This hub joins an encoder's code disc to the end of a motor shaft. Heights start at the shaft's shoulder. The shaft's stub is 9.98 mm in diameter and 12 mm long, with an M4 thread in its end. Two bearings of 15 mm bore run on the hub and are bonded to it; the upper one's outer face lies at 11.1 mm, and its inner ring is 16.9 mm outside. A glass disc, 42 mm across with an 18 mm hole and 1 mm thick, must lie with its underside at 13.4 mm. A ring magnet, 24 × 18 × 1.5 mm, goes on top. The disc has to be shifted under a microscope to within 0.005 mm of the bearings' axis before it is bonded. Top speed is 2000 rpm, and 10,000 hubs are needed yearly.

Everything here is round and has to run true, so the hub is turned from 6061-T6, with bore, journal and disc seat in one chucking.

The journal is 14.98 mm, which leaves 0.02 mm for the bearings' bond. A 16.8 mm shoulder at 11.1 mm touches only the upper bearing's inner ring. Above it the hub widens to 22 mm to support the disc at 13.4 mm.

The nose is 17.8 mm in an 18 mm hole: 0.1 mm all round lets the disc be moved to its true centre and then bonded. The nose ends at 15.9 mm, level with the magnet's top.

The 10 mm bore is 12.3 mm deep, so the stub's end stays 0.3 mm clear and the hub seats on the shaft's shoulder. The remaining 3.6 mm web has a 4.5 mm hole for an M4 centre screw, which clamps the hub down.

The part in FreeCAD (millimetres):

```python
"""Encoder hub."""

import FreeCAD as App
import Part
from FreeCAD import Vector

LEAD = 0.5  # height of the shoulder over the upper bearing
CLEARANCE = {2.5: 2.9, 3: 3.4, 4: 4.5, 5: 5.5, 8: 9}
STUB_D = 10
STUB_L = 12
ENCODER_BEARING, BEARING_FLANGE, BOND = (15, 21, 4), (23, 0.8), 0.02  # F6702; play of a bonded seat
REAR_SEAT_Z = 10.3
DECK_Z = 12
GRATING = (7, 11, 1)
GRATING_GAP = 0.4
CODE_DISC_BORE = 18
CODE_DISC_T = 1
TURN_MAGNET = (24, 1.5)
CENTRING = 0.2
DISC_SEAT_D, DISC_SEAT_Z, SHOULDER_D = 22, DECK_Z + GRATING[2] + GRATING_GAP, 16.8
DISC_HUB_L = DISC_SEAT_Z + CODE_DISC_T + TURN_MAGNET[1]


def section(points):
    """A half section of (radius, height), to be revolved."""
    corners = [Vector(r, 0, z) for r, z in points]
    return Part.Face(Part.makePolygon(corners + corners[:1]))


SHOULDER_Z, JOURNAL_D, NOSE_SEAT_D = REAR_SEAT_Z + BEARING_FLANGE[1], ENCODER_BEARING[0] - BOND, CODE_DISC_BORE - CENTRING
ENCODER_HUB_NOSE = [(NOSE_SEAT_D / 2 - 0.3, DISC_HUB_L), (NOSE_SEAT_D / 2, DISC_HUB_L - 0.3), (NOSE_SEAT_D / 2, DISC_SEAT_Z), (DISC_SEAT_D / 2, DISC_SEAT_Z)]
ENCODER_HUB_JOURNAL = [(JOURNAL_D / 2 - 0.3, 0), (JOURNAL_D / 2, 0.3), (JOURNAL_D / 2, SHOULDER_Z), (SHOULDER_D / 2, SHOULDER_Z), (SHOULDER_D / 2, SHOULDER_Z + LEAD), (DISC_SEAT_D / 2, SHOULDER_Z + LEAD)]
ENCODER_HUB_BORE = [(STUB_D / 2 + 0.3, 0), (STUB_D / 2, 0.3), (STUB_D / 2, STUB_L + 0.3), (CLEARANCE[4] / 2, STUB_L + 0.3)]

hub = section([*ENCODER_HUB_NOSE, *ENCODER_HUB_JOURNAL[::-1], *ENCODER_HUB_BORE, (CLEARANCE[4] / 2, DISC_HUB_L)]).revolve(Vector(0, 0, 0), Vector(0, 0, 1), 360)

result = hub
Part.show(result)
```
